- Two of these, with an idler midway between them, carry drive across the side of a robot's wrist at 1:1.
- The outer two shafts are parallel and 104 mm apart.
- Datum: the face of the bearing's inner ring on each shaft, against which the gear sits.
- The idler's teeth, module 2, run from 7 to 21 mm.
- Shaft: 20 mm, with a 6 mm key 14 mm long; a circlip holds the gear at 21 mm.
- A housing floor lies at 4 mm; the shaft comes through it in a hole of at least 38 mm.
- A cover closes the space at 27 mm.
- Peak torque 9 N m, reversing, up to 3,600 rpm, in grease.
- 600 a year.

With an idler midway, each mesh spans 52 mm. At 1:1 and module 2 that makes 26 teeth, with tips at 56 mm.

Those teeth can't pass the 38 mm hole, so they have to run above the floor. A 32 mm hub, 7 mm long, reaches down through the hole to the bearing's ring with 3 mm to spare all round, and lifts the teeth 3 mm clear of the floor. The teeth are 14 mm wide, level with the idler's, and end flush where the circlip sits. No second hub is needed.

At 9 N m the tooth force is 9 / 0.026 = 350 N, about 35 MPa at the root. The case-hardened 16MnCr5 is chosen for wear, since the gear runs at motor speed. The blank is turned and its keyway broached right through. The teeth are hobbed, and after hardening the bore is ground to fit the shaft.

CAD program (build123d, mm):

```python
"""Side gear."""

import math
from typing import NamedTuple
from build123d import *

UP = (0, 0, 1)
STOCK = 3
LEAD = 0.5
JOURNAL = 0.01
PITCH = {3: 0.5, 4: 0.7, 5: 0.8, 6: 1, 8: 1.25, 10: 1.5, 12: 1.75, 16: 2, 20: 2.5}
SHAFT_D = 20
JOURNAL_D = SHAFT_D + JOURNAL
SPUR_MODULE = 2
SIDE_TEETH = 26
SIDE_HUB = 7
SIDE_FACE = 14
HUB_D = 32


class Seat(NamedTuple):
    """A milled round face or bore. at: the middle of its floor; boss: a spigot that stays; fit: the wall is finished to H7 or h7."""
    name: str
    at: Location
    d: float
    high: float
    fit: bool = False
    boss: float = 0


class Flat(NamedTuple):
    """A face that is milled right across."""
    name: str
    at: Location
    size: tuple
    high: float = STOCK + 1


class Groove(NamedTuple):
    """A circlip's groove in a bore, DIN 472. at: the middle of its lower flank."""
    name: str
    at: Location
    d: float
    wide: float
    bore: float


class Keyseat(NamedTuple):
    """DIN 6885 A. at: the middle of its floor."""
    name: str
    at: Location
    long: float
    wide: float
    high: float


class Holes(NamedTuple):
    """kind: drill, tap or ream. sink: a counterbore (diameter, height) that stands above each place; through: the hole ends in the open."""
    name: str
    places: list
    d: float
    deep: float
    kind: str = "drill"
    sink: tuple = ()
    through: bool = False
    pitch: float = 0

    def thread_pitch(self):
        return self.pitch or PITCH[self.d]

    def core(self):
        """Diameter and depth of the tap drill's hole."""
        return round(self.d - self.thread_pitch() + 0.01, 1), self.deep + 3 * self.thread_pitch()


def cutters(f):
    """What a feature takes away."""
    if isinstance(f, Seat):
        r, b, lead = f.d / 2, f.boss / 2, LEAD * f.fit
        outer = [(r, f.high - lead), (r + lead, f.high)] if lead and not b else [(r, f.high)]
        inner = [(b - lead, f.high), (b, f.high - lead)] if lead and b else [(b, f.high)]
        return [turned([(b, 0), (r, 0), *outer, *inner]).moved(f.at)]
    if isinstance(f, Groove):
        return [turned([(0, 0), (f.d / 2, 0), (f.d / 2, f.wide), (0, f.wide)]).moved(f.at)]
    if isinstance(f, Holes):
        top = [(f.sink[0] / 2, 0), (f.sink[0] / 2, f.sink[1]), (0, f.sink[1])] if f.sink else [(0, 0)]
        core, drilled = f.core() if f.kind == "tap" and not f.through else (0, 0)
        end = [(0, -drilled), (core / 2, -drilled), (core / 2, -f.deep)] if core else [(0, -f.deep)]
        hole = turned([*end, (f.d / 2, -f.deep), (f.d / 2, 0), *top])
        return [hole.moved(at) for at in f.places]
    with BuildPart() as pocket:
        with BuildSketch(Plane(f.at)):
            Rectangle(*f.size) if isinstance(f, Flat) else SlotOverall(f.long, f.wide)
        extrude(amount=f.high + isinstance(f, Keyseat))
    return [pocket.part]


def machine(features):
    """Cuts seats, faces and grooves, then holes, from the part that is being built."""
    for drilled in (False, True):
        tools = [tool for f in features if isinstance(f, Holes) == drilled for tool in cutters(f)]
        if tools:
            add(tools, mode=Mode.SUBTRACT)


def turned(profile):
    """The body that a closed profile (radius, z) sweeps about z."""
    with BuildPart() as body:
        with BuildSketch(Plane.XZ):
            with BuildLine():
                Polyline(*profile, close=True)
            make_face()
        revolve(axis=Axis.Z)
    return body.part


def stepped(steps, lead=LEAD, inside=False):
    """Points (radius, z) along steps (diameter, from, to, and a larger chamfer at the end), with a lead-in on each edge that stands out."""
    points, way = [], -1 if inside else 1
    for k, (d, z0, z1, *bevel) in enumerate(steps):
        end = bevel[0] if bevel else lead
        before, after = (steps[i][0] if 0 <= i < len(steps) else d - 99 * way for i in (k - 1, k + 1))
        r = d / 2
        points += [(r - lead * way, z0), (r, z0 + lead)] if d and (d - before) * way > 3 * lead > 0 else [(r, z0)]
        points += [(r, z1 - end), (r - end * way, z1)] if d and (d - after) * way > 3 * lead > 0 else [(r, z1)]
    return points


class Round(NamedTuple):
    """A turned piece: steps (diameter, from, to) along z, outside and inside; grooves (diameter, from, to) for circlips."""
    outside: list
    inside: list = []
    grooves: list = []
    lead: float = LEAD

    def body(self):
        bore = stepped(self.inside, self.lead, True) if self.inside else [(0, self.outside[0][1]), (0, self.outside[-1][2])]
        with BuildPart() as piece:
            add(turned(stepped(self.outside, self.lead) + bore[::-1]))
            for d, z0, z1 in self.grooves:
                add(turned([(d / 2, z0), (d, z0), (d, z1), (d / 2, z1)]), mode=Mode.SUBTRACT)
        return piece.part


def block(x, y, z, mode=Mode.ADD):
    """A box between two values on each axis."""
    with Locations((sum(x) / 2, sum(y) / 2, sum(z) / 2)):
        Box(x[1] - x[0], y[1] - y[0], z[1] - z[0], mode=mode)


def polar(r, angle, centre=(0, 0)):
    return centre[0] + r * math.cos(math.radians(angle)), centre[1] + r * math.sin(math.radians(angle))


KEYS = {15: (5, 5, 3, 2.3), 20: (6, 6, 3.5, 2.8), 35: (10, 8, 5, 3.3)}  # DIN 6885 by shaft: width, height, depth in the shaft and in the hub


def keyway(shaft, z0, z1):
    """Cuts a hub's keyway from the part that is being built."""
    block((0, shaft / 2 + KEYS[shaft][3]), (-KEYS[shaft][0] / 2, KEYS[shaft][0] / 2), (z0, z1), Mode.SUBTRACT)


def involute(angle):
    return math.tan(angle) - angle


class Gear(NamedTuple):
    """A spur gear: its turned blank, and involute teeth from z0 to z1 with one tooth on +x."""
    module: float
    teeth: int
    span: tuple
    blank: Round
    shaft: int = 0
    backlash: float = 0.15


def tips(module, teeth):
    return module * (teeth + 2)


def hub_gear(teeth, hub, face, long):
    steps = [(HUB_D, 0, hub), (tips(SPUR_MODULE, teeth), hub, hub + face)] + [(HUB_D, hub + face, long)] * (long > hub + face)
    return Gear(SPUR_MODULE, teeth, (hub, hub + face), Round(steps, [(JOURNAL_D + 0.01, 0, long)]), SHAFT_D)


SIDE_GEAR = hub_gear(SIDE_TEETH, SIDE_HUB, SIDE_FACE, SIDE_HUB + SIDE_FACE)
g = SIDE_GEAR
cuts = ()

pitch = g.module * g.teeth / 2
pressure = math.radians(20)
base, root, tip = pitch * math.cos(pressure), pitch - 1.25 * g.module, pitch + g.module + 0.4
start = max(base, root)

def gap(r):
    return math.degrees((math.pi * g.module / 2 + g.backlash) / 2 / pitch - involute(pressure) + involute(math.acos(min(base / r, 1))))

with BuildPart() as gear:
    add(g.blank.body())
    with BuildSketch(Plane.XY.offset(g.span[0]), mode=Mode.PRIVATE) as tooth_gap:
        with BuildLine():
            for way in (-1, 1):
                ThreePointArc(*[polar(r, way * gap(r)) for r in (start, (start + tip) / 2, tip)])
            Line(polar(tip, -gap(tip)), polar(tip, gap(tip)))
            Polyline(*dict.fromkeys([polar(start, -gap(start)), polar(root, -gap(start)), polar(root, gap(start)), polar(start, gap(start))]))
        make_face()
    with PolarLocations(0, g.teeth, 180 / g.teeth):
        add(extrude(tooth_gap.sketch, g.span[1] - g.span[0], dir=UP, mode=Mode.PRIVATE), mode=Mode.SUBTRACT)
    if g.shaft:
        keyway(g.shaft, g.blank.outside[0][1], g.blank.outside[-1][2])
    machine(cuts)

result = gear.part
```
